Wet gloves and 70% ethanol will meet the control panel of this laboratory centrifuge, and nothing may run into the electronics under it. We need a cover for the panel, 2,000 a year, that still lets users read the display and lamps and find the keys by touch. It lies in a seat 116 x 60 mm with 3 mm corners, on a rim about 3.5 mm wide. Inside the rim a plastic frame lies flush with it and backs the cover, with holes for the buttons and lamps and a clear pane, also flush, over the display. From the seat's centre, the display window is 98 x 13 mm, 10 mm up. Four 3.5 mm key buttons stand 20 mm down at x -20, 0, 20 and 40, their tops 0.5 mm above the seat, and move 0.25 mm at about 4 N. Two 3 mm lamps shine up at x 26.5 and 33.5 in the same row.

One closed sheet has no gap for liquid to enter, so the keys must be part of it. Clear PET, 0.3 mm thick, shows the display and lamps, bends under a finger and withstands the wiping.

The sheet is 115 x 59 mm with 2.5 mm corners, which leaves 0.5 mm all round in the seat and about 3 mm of rim for bonding. Hot embossing raises an oval of 18.5 x 12.5 mm over each key. It rises 0.5 mm, just to the button's top, so there is no dead travel, and the 0.25 mm stroke uses only half of it. Its edge slopes over 1 mm instead of standing upright, which lets the top move and leaves no sharp corner to trap dirt. A fifth oval, at x -40, has no key under it. It feels the same as the other four, so a user who counts the keys by touch from the left is one out. It must be left out before the embossing tool is made; the model still has this fifth oval.

CAD program (CadQuery, mm):

```python
"""Foil. One closed sheet over pane, lamps and switches; the keys are embossed in it."""

import cadquery as cq

FOIL = (115, 59)
FOIL_T = 0.3
KEYS = [(x, -20) for x in (-20, 0, 20, 40)]
BLIND_KEY = (-40, -20)
KEY = (9.25, 6.25)
KEY_RISE = 0.5
KEY_SLOPE = 1


def blisters():
    oval = (
        cq.Workplane("XY")
        .ellipse(*KEY)
        .workplane(offset=KEY_RISE)
        .ellipse(KEY[0] - KEY_SLOPE, KEY[1] - KEY_SLOPE)
        .loft()
        .val()
    )
    return (
        cq.Workplane("XY")
        .pushPoints([*KEYS, BLIND_KEY])
        .eachpoint(lambda place: oval.moved(place))
    )


foil = (
    cq.Workplane("XY")
    .rect(*FOIL)
    .extrude(FOIL_T)
    .edges("|Z")
    .fillet(2.5)
    .union(blisters().translate((0, 0, FOIL_T)))
    .cut(blisters())
)

result = foil
```
